Fan exhaust above a cabinet's deck must not turn back down behind the door, and the part that prevents this also guides and stops the door stay's pin. From the hinge axis and the shut door's inner face (1.5 mm steel): the deck's front edge lies 44.5 mm behind the face; the 10 mm pin runs 22.5 mm behind it, from 639.7 mm (shut) to 225.1 mm (107° open); 16 mm washers squeeze the part with 50 N, the upper one's underside 1 mm below the deck's top; a switch 22 mm wide stands on the deck at 674.5 mm, 29 mm behind the face; the door's vent screen begins 1 mm above the deck's top; a stile 16.5 mm deep ends at 25.5 mm, and the jambs' edges stand at 0.5 mm and 732.5 mm. The door shuts on foam, the pin can hit its stop with 0.5 kN, and we need 200 a year.

One folded strip can be both air barrier and slide, with a cover under its slot and foam at its ends. It is 1.5 mm steel like the door, laser-cut, folded once, welded on and powder coated.

The shelf is 680 mm long and reaches 42.5 mm from the door, which leaves a 2 mm gap to the deck. Its 20 mm foot points down, because the vent screen begins 2 mm above the shelf.

The slot is 10.4 mm wide, so the washers still bear on 2.8 mm at each side. Its hinge end touches the pin at 107° and so stops the door: 500 N/(10 × 1.5 mm²) = 33 MPa of bearing pressure. The other end leaves 5 mm free, so that the door shuts on its foam and not on the pin.

Left bare, the slot would let the exhaust back: it is open over 430 × 10.4 mm, or 44 cm², against 14 cm² for the gap at the deck. A folded cover of 1 mm steel, powder coated and closed at both ends, therefore shuts it from below. The pin's spring and head reach 22.5 mm below the shelf and are up to 16 mm across, so the cover is 19 mm wide, 25 mm deep and 440 mm long inside, and runs from 215 mm to 655 mm from the hinge axis. Nothing rubs on the pin, whereas brushes would catch on its spring. The cover's two 8 mm flanges are fixed under the shelf with 1 mm acrylic foam tape, once the pin is in.

The shelf also ends 26 mm short of each jamb, which leaves 26 × 42.5 mm, or 11 cm², open at the lock's end and 10 cm² at the stile: 26 × 26 mm, or 7 cm², behind it and 3 cm² in the hollows of its Z-section. Each gets a foam block, glued to the door at the lock's end and to the stile at the other, that stops 2 mm short of jamb and deck. The stile's block is cut to fill the hollows too, down to the door. The blocks go on last, because the pivot screws and the lock's cam pass there when they are fitted. Cover and blocks bring the open area down from 85 cm² to 22 cm²: 14 cm² at the deck, 6 cm² in the switch's notch and 2 cm² round the blocks.

The shelf lies only 1 mm lower than the switch's underside. A notch 32 mm wide therefore clears the switch by 5 mm in front and at both sides, even if the door hangs a little high.

The part in build123d (millimetres):

```python
"""Door baffle.

x = 0 is the door's middle, 366.5 from the hinge axis, and x runs away from the hinge; y = 0 is the shelf's top, and y points up;
z = 0 is the door's inner face, and z points into the cabinet. The constants for pivot, stay, switch and deck, and stay_pose,
count x from the same middle but toward the hinge, and y from the door's outer face into the cabinet.
"""

import math
from itertools import pairwise
from build123d import *

UP = (0, 0, 1)
BACK = (0, 1, 0)
RIGHT = (1, 0, 0)
CUT = Mode.SUBTRACT
SKIN = 1.5
BEND_RADII = {SKIN: 2}
WIDTH = 800
POST_FACE = 19
DOOR_SIDE_GAP = 4.5
DOOR_DEPTH = 20
DOOR_SWING = 107
DOOR_WIDTH = WIDTH - 2 * (POST_FACE + DOOR_SIDE_GAP)
PIVOT_X, PIVOT_Y = (DOOR_WIDTH - DOOR_DEPTH) / 2, DOOR_DEPTH / 2
PIVOT_D = 10
BAFFLE_FOOT = 20
BAFFLE_GAP = 2
DOOR_BAFFLE_LENGTH = 680
SWITCH_ROOM = 5
STAY_AT = (125, 62)
STAY_LENGTH = 400
STAY_SLOT_Y = 24
TRAY_FRONT = 46
SWITCH_X = -308
SWITCH_Y = 30.5
SWITCH_WIDE = 22


def spread(count, pitch, middle=0):
    return [middle + pitch * (k - (count - 1) / 2) for k in range(count)]


def block(x0, x1, y0, y1, z0, z1, mode=Mode.ADD):
    with Locations(((x0 + x1) / 2, (y0 + y1) / 2, (z0 + z1) / 2)):
        Box(abs(x1 - x0), abs(y1 - y0), abs(z1 - z0), mode=mode)


def along(axis, section, start, end, mode=Mode.ADD):
    """Extrudes a section drawn in (y, z), (x, z) or (x, y) along x, y or z."""
    plane, way = {"x": (Plane.YZ.offset(start), RIGHT), "y": (Plane.XZ.offset(-start), BACK), "z": (Plane.XY.offset(start), UP)}[axis]
    extrude(plane * section, amount=end - start, dir=way, mode=mode)


def slots(size, points, angle=0):
    with BuildSketch() as sketch:
        with Locations(*points):
            SlotOverall(*size, rotation=angle)
    return sketch.sketch


def folded(t, *corners):
    """The section of sheet folded square at each corner; the metal lies to the left of the way."""
    face, radius = [Vector(*corner) for corner in corners], BEND_RADII.get(t, t)
    lefts = [Vector(UP).cross(b - a).normalized() * t for a, b in pairwise(face)]
    other = [face[0] + lefts[0], *[p + m + n for p, m, n in zip(face[1:], lefts, lefts[1:])], face[-1] + lefts[-1]]
    with BuildSketch() as sketch:
        Polygon(*face, *other[::-1], align=None)
        for p, q, m, n in zip(face[1:], other[1:], lefts, lefts[1:]):
            outer, inner = (p, q) if m.cross(n).Z > 0 else (q, p)
            fillet(sketch.vertices().sort_by_distance(outer)[0], radius + t)
            fillet(sketch.vertices().sort_by_distance(inner)[0], radius)
    return sketch.sketch


def stay_pose(door_angle):
    """How far along the door the stay's pin stands, as x when shut, and the stay's heading."""
    pivot = Vector(PIVOT_X, PIVOT_Y)
    root = pivot + (Vector(*STAY_AT) - pivot).rotate(Axis.Z, -door_angle)
    lean = math.asin((root.Y - STAY_SLOT_Y) / STAY_LENGTH)
    return round(root.X - STAY_LENGTH * math.cos(lean), 1), 180 + door_angle + math.degrees(lean)


wide, shut, stop = PIVOT_D + 0.4, stay_pose(0)[0] - PIVOT_D, stay_pose(DOOR_SWING)[0] + PIVOT_D / 2
with BuildPart() as part:
    along("x", folded(SKIN, (-BAFFLE_FOOT, 0), (0, 0), (0, TRAY_FRONT - SKIN - BAFFLE_GAP)), -DOOR_BAFFLE_LENGTH / 2, DOOR_BAFFLE_LENGTH / 2)
    along("y", slots((stop - shut, wide), [(-(shut + stop) / 2, STAY_SLOT_Y - SKIN)]), -SKIN, 0, CUT)  # a cover taped underneath keeps the exhaust back
    block(*spread(2, SWITCH_WIDE + 2 * SWITCH_ROOM, -SWITCH_X), -SKIN, 0, SWITCH_Y - SWITCH_ROOM - SKIN, TRAY_FRONT, CUT)  # passes the door switch at any height

result = part.part
```
